On the outside of a parts washer's tub we need an enclosure for the mains switch and wiring.

Datum: a point on the tub's outer wall; x to the washer's front, y up. The wall is flat from y = -47 to 52 and from x = -86 forwards.

It must cover, and keep splashes from, a 24 mm hole at (-14, -8), two M4 nuts at (±36, 0) and an earth stud, 12 mm long, at (-8, 16). It hangs on two M4 studs, 8 mm long with weld collars 5.5 mm across and 0.8 mm high, at (-63, 9) and (63, -9).

It holds a snap-in rocker switch that faces the front: cut-out 30 mm high and 22 mm wide, 26 mm deep with its blades. The mains cord enters at the rear through an M12 gland. The box needs its own M4 earth point, and any water that gets in must run out. The rocker is pressed with 5 N. Stay within 55 mm of the wall. 20,000 a year.

Live terminals near splashing cleaner call for a shell without seams. I draw it from 1 mm DC04, the deep-drawing sister of DC01, and powder coat it. The body is 98 x 56 mm, enough to clear the nuts at ±36 mm, and 43 mm deep. Its 9 mm corners leave 38 mm of flat on the front side for the 30 mm cut-out. The depth is nearly five corner radii, so it takes two draws.

A flange, 144 x 70 mm, carries the two stud holes outside the body, so the box comes off without disturbing the nuts inside. The holes are 6.2 mm, to pass the weld collars.

Round each hole a dimple stands 2 mm towards the wall. The nuts pull metal onto metal there, so that the flange stays 2 mm off and a 3 mm foam gasket is squeezed by a third. This is what sets the sheet: at 0.8 mm it would be no thicker than the weld collars are high, so a nut could land on its collar and leave the box unclamped. At 1 mm the nuts have 0.2 mm to grip.

The gland's 12.3 mm hole is in the rear side, 7 mm below the middle. The underside has a 4.5 mm hole for the earth screw and a 3 mm weep hole.

CAD program (build123d, mm):

```python
"""Switch box. x to the washer's front, y up, z towards the wall: z = 0 is the closed face, and the tub's outer wall lies at z = 45."""

from build123d import *

BOX_W, BOX_H, BOX_D, BOX_R, BOX_T = 98, 56, 43, 9, 1  # the sheet is 0.2 thicker than the studs' weld collars are high
BOX_END = [(55, -35, 14), (72, -17, 10), (72, 17, 10), (55, 35, 14)]
BOX_FLANGE = BOX_END + [(-x, -y, r) for x, y, r in BOX_END]
BOX_WALL = [(-8, BOX_T / 2), (-BOX_T / 2, BOX_T / 2, 6), (-BOX_T / 2, BOX_D - BOX_T / 2, 3.2), (24, BOX_D - BOX_T / 2)]
DIMPLE_D = 11
DIMPLE_H = 2
BOX_STUDS, CORD_DROP = [(-63, 9), (63, -9)], 7  # places of both studs; how far the cord's entry lies below the middle
STUD_HOLE = 6.2
ROCKER_W, ROCKER_H, BOX_AXIS = 22, 30, 22  # 22 x 30 rocker cut-out
BOX_EARTH, WEEP_AT, WEEP_D = (-16, -BOX_H / 2, 15), (-32, -BOX_H / 2, 30), 3
M4_HOLE = 4.5
GLAND_HOLE = 12.3
UP = (Align.CENTER, Align.CENTER, Align.MIN)


def outline(corners):
    """A face from corners (x, y) or (x, y, radius)."""
    with BuildSketch() as face:
        with BuildLine():
            FilletPolyline([c[:2] for c in corners], radius=[c[2] if len(c) > 2 else 0 for c in corners], close=True)
        make_face()
    return face.sketch


def bent(middle, t):
    """The section of a sheet whose middle line runs through (x, y, inside radius)."""
    with BuildSketch() as section:
        with BuildLine():
            FilletPolyline([p[:2] for p in middle], radius=[p[2] + t / 2 for p in middle[1:-1]])
        trace(line_width=t)
    return section.sketch


def drawn(length, width, radius, wall, t):
    """A drawn pan. The wall's middle line is given as (outward from the plan, height, inside radius)."""
    inset, level = wall[0]
    with BuildSketch() as plan:
        RectangleRounded(length, width, radius)
    with BuildPart() as pan:
        with BuildSketch(Plane.XZ.shift_origin((length / 2, 0, 0))):
            add(bent(wall, t))
        sweep(path=plan.wire())
        with BuildSketch(Plane.XY.offset(level)):
            RectangleRounded(length + 2 * inset, width + 2 * inset, radius + inset)
        extrude(amount=t / 2, both=True)
    return pan.part


def box_shell(wall):
    with BuildPart() as shell:
        add(drawn(BOX_W, BOX_H, BOX_R, wall, BOX_T))
        for level, mode in ((BOX_D, Mode.ADD), (BOX_D - BOX_T, Mode.SUBTRACT)):
            with Locations((0, 0, level)), Locations(BOX_STUDS):
                Cone(DIMPLE_D / 2 + DIMPLE_H, DIMPLE_D / 2, DIMPLE_H, align=UP, mode=mode)
    return shell.part


with BuildPart() as box:
    add(box_shell(BOX_WALL))
    with BuildSketch():
        add(outline(BOX_FLANGE))
        with Locations(BOX_STUDS):
            Circle(STUD_HOLE / 2, mode=Mode.SUBTRACT)
    extrude(amount=BOX_D + DIMPLE_H, mode=Mode.INTERSECT)
    with BuildSketch(Plane.YZ * Pos(0, BOX_AXIS)):
        Rectangle(ROCKER_H, ROCKER_W)
    extrude(amount=BOX_W, mode=Mode.SUBTRACT)
    with BuildSketch(Plane.YZ * Pos(-CORD_DROP, BOX_AXIS)):
        Circle(GLAND_HOLE / 2)
    extrude(amount=-BOX_W, mode=Mode.SUBTRACT)
    for d, at in ((M4_HOLE, BOX_EARTH), (WEEP_D, WEEP_AT)):
        with Locations(Plane(at, z_dir=(0, -1, 0))):
            Hole(d / 2, 4)

result = box.part
```
